Two upright blades carry slotted combs, which raise 25 wafers out of a cassette from below. Design the blade; one shape should serve left and right.
- Origin: middle of the blade's foot, which stands on a flat yoke. x points outward, z up.
- The comb is 170 mm long and 10 mm thick. It laps the blade's outer side, from x 0 outward, between z 315 and 330. The wafers' rims lie at x 0, z 340.
- Blade and comb pass through slots of 17 × 174 mm, centred on the blade.
- A full batch presses each comb outward with 4.3 N, and should move it by less than 0.1 mm.
- A jam presses with 34 N outward and 52 N down.
- Both blades must stand parallel, and return to the same place after service.
- Class 1 clean air; wiped with dilute isopropanol.
- 120 a year.

Stiffness sets the thickness here. As a cantilever 340 mm high and 164 mm wide, a 10 mm aluminium blade gives 4.3 × 340³ / (3 × 69,000 × 13,667) = 0.06 mm under a full batch. At 5 mm it would give eight times as much and miss the 0.1 mm limit. Strength is no issue: a jam's 34 N makes 11.6 N m at the foot, or about 4 MPa over the full width.

I mill it from 6061-T6 plate and anodise it. It clears the slots by 3.5 mm at each face and 5 mm at each end.

The top 15 mm is cut back to half thickness, so that the comb's lap lies flush. Three M3 threads run through the remaining 5 mm. The foot has six M4 threads at 28 mm pitch, and two dowels 112 mm apart that bring the blade back to its place. All holes lie symmetrically from front to rear, so the same blade turned about fits the other side.

CAD program (CadQuery, mm):

```python
"""Lift arm."""

import cadquery as cq

SIDES = (-1, 1)
PITCH = {2: 0.4, 3: 0.5, 4: 0.7, 5: 0.8, 6: 1, 8: 1.25}
LEAD_IN = 0.5
DOWEL_D, DOWEL_L, DOWEL_OUT = 4, 10, 4  # ISO 2338, and how far it stands out of the piece that it is pressed in
ARM_T = 10
ARM_W = 164
ARM_H = 330
ARM_SCREW_DY, COMB_SCREW_DY = (-70, -42, -14, 14, 42, 70), (-70, 0, 70)
COMB_LAP = 15
ARM_DOWEL_DY = 56


def tapped(body, points, m, depth):
    """A blind thread, drilled two pitches deeper."""
    for d, deep in ((m, depth), (m - PITCH[m], depth + 2 * PITCH[m])):
        body = body.copyWorkplane(cq.Workplane("XY")).pushPoints(points).circle(d / 2).cutBlind(deep)
    return body


arm = (
    cq.Workplane("XZ")
    .polyline([
        (-ARM_T / 2, 0),
        (ARM_T / 2, 0),
        (ARM_T / 2, ARM_H - COMB_LAP),
        (0, ARM_H - COMB_LAP),
        (0, ARM_H),
        (-ARM_T / 2, ARM_H),
    ])
    .close()
    .extrude(ARM_W / 2, both=True)
)

# comb screws, through the lap
arm = (
    arm.copyWorkplane(cq.Workplane("YZ"))
    .pushPoints([(dy, ARM_H - COMB_LAP / 2) for dy in COMB_SCREW_DY])
    .circle(3 / 2)
    .cutBlind(-ARM_T / 2)
)

# pressed dowels, with a lead-in
arm = (
    arm.copyWorkplane(cq.Workplane("XY"))
    .pushPoints([(0, t * ARM_DOWEL_DY) for t in SIDES])
    .circle(DOWEL_D / 2)
    .cutBlind(DOWEL_L - DOWEL_OUT + 1)
    .faces("<Z")
    .edges("%CIRCLE")
    .chamfer(LEAD_IN)
)

arm = tapped(arm, [(0, dy) for dy in ARM_SCREW_DY], 4, 11)

result = arm
```
